- The fixed core of a small outrunner motor: it bolts to an arm, holds the bearings and carries the stator.
- Datum: centre of the underside, z up.
- Arm: four M3 screws from below on a 16 mm circle, along x and y, entering 4 mm.
- Bearings: two, 4 x 9 x 4 mm, at z = 2 to 6 and z = 10 to 14, outer rings pressed in. Thrust pulls the lower one upward.
- Stator: bore 10.64 mm, from z = 6.5 to 13.5, glued on. Its coils hang down to z = 5.
- Rotor ring: 28.2 mm across, lower edge at z = 5, turning at 31,000 rpm.
- Three leads, 1.8 mm thick, leave below the rotor at 45 degrees between two screws and must be held down.
- Load: 15 N upward, 0.2 N m of torque.
- Outdoors, open to dust; 8,000 a year.

Both bearing seats and the stator's seat must share one axis, so the part is turned from aluminium 7075-T6 bar, then milled and anodised.

The tube is 10.6 mm outside and about 9 mm inside, a wall of 0.8 mm. A shoulder with an 8 mm bore stands between the bearings. The lower one pushes its 15 N straight into it. A 12.2 mm hub below sets the stator's height. Peak torque shears the glue at 0.2 N m / (5.3 mm x 233 mm²) = 0.16 MPa.

Milling leaves a cross of four legs, 6 mm wide and 4 mm thick. That gives each M3 screw a full 4 mm of thread and stays 1 mm below the rotor ring. The gaps between the legs let cooling air in.

A bridge 1 mm thick spans one gap at z = 3 to 4. The winding's three ends drop through its slot, and the leads run out underneath, where they can't rise into the rotor.

The model, in build123d:

```python
"""Motor base."""

from math import cos, radians, sin
from build123d import *

ARM_ANGLE = 45
MOTOR_PCD = 16  # standard motor pattern, four M3 on a 16 circle
BASE_D, BASE_T, LEG_W, BASE_HUB_D = 22, 4, 6, 12.2
BRIDGE_Z, LEAD_SLOT_R, LEAD_SLOT_W = 3, 7.9, 2  # a bridge between two legs holds the leads down, clear of the rotor
TUBE_D, TUBE_TOP, SHOULDER_D = 10.6, 14, 8
BEARING_D = 9
BEARING_W = 4
BEARING_Z = (2, TUBE_TOP - BEARING_W)
STATOR_Z = 6.5
EDGE = 0.3
BEARING_SEAT = BEARING_D - 0.008
LEAD_D = 1.8
LOW = (Align.CENTER, Align.CENTER, Align.MIN)


def polar(r, angle):
    return r * cos(radians(angle)), r * sin(radians(angle))


def on_arm(along, across, angle=ARM_ANGLE):
    """A point given along and across the arm that points at that angle."""
    c, s = polar(1, angle)
    return along * c - across * s, along * s + across * c


def turned(profile):
    """A solid of revolution about z from points (radius, z)."""
    with BuildPart(mode=Mode.PRIVATE) as p:
        with BuildSketch(Plane.XZ):
            Polygon(*profile, align=None)
        revolve(axis=Axis.Z)
    return p.part


MOTOR_SCREWS = [polar(MOTOR_PCD / 2, 90 * k) for k in range(4)]


def base_cross():
    with BuildSketch(mode=Mode.PRIVATE) as s:
        for angle in (0, 90):
            Rectangle(2 * BASE_D, LEG_W, rotation=angle)
        Circle(BASE_HUB_D / 2 + EDGE)
        fillet(s.vertices().filter_by(lambda v: Vector(v).length < BASE_D / 2 and min(abs(v.X), abs(v.Y)) > 1), 1.6)
    return s.sketch


def lead_slot():
    """The winding's three ends come down through it, between the legs on +x and +y, and clock the stator."""
    return [on_arm(LEAD_SLOT_R, side * LEAD_D) for side in (-1, 1)]


r, low, high = BEARING_SEAT / 2, BEARING_Z[0] + BEARING_W, BEARING_Z[1]
with BuildPart(mode=Mode.PRIVATE) as legs:
    extrude(base_cross(), TUBE_TOP)
    with BuildSketch(Plane.XY.offset(BRIDGE_Z)):
        Rectangle(BASE_D, BASE_D, align=Align.MIN)
        SlotArc(Edge.make_line(*lead_slot()), LEAD_SLOT_W, mode=Mode.SUBTRACT)
    extrude(amount=BASE_T - BRIDGE_Z)
with BuildPart() as p:
    add(turned([(r + EDGE, 0), (BASE_D / 2, 0), (BASE_D / 2, BASE_T - EDGE), (BASE_D / 2 - EDGE, BASE_T), (BASE_HUB_D / 2, BASE_T), (BASE_HUB_D / 2, STATOR_Z),
                (TUBE_D / 2, STATOR_Z), (TUBE_D / 2, TUBE_TOP - EDGE), (TUBE_D / 2 - EDGE, TUBE_TOP), (r + EDGE, TUBE_TOP), (r, TUBE_TOP - EDGE),
                (r, high), (SHOULDER_D / 2, high), (SHOULDER_D / 2, low), (r, low), (r, EDGE)]))
    add(legs.part, mode=Mode.INTERSECT)
    with Locations(*MOTOR_SCREWS):
        Cylinder(1.5, BASE_T, align=LOW, mode=Mode.SUBTRACT)

result = p.part
```
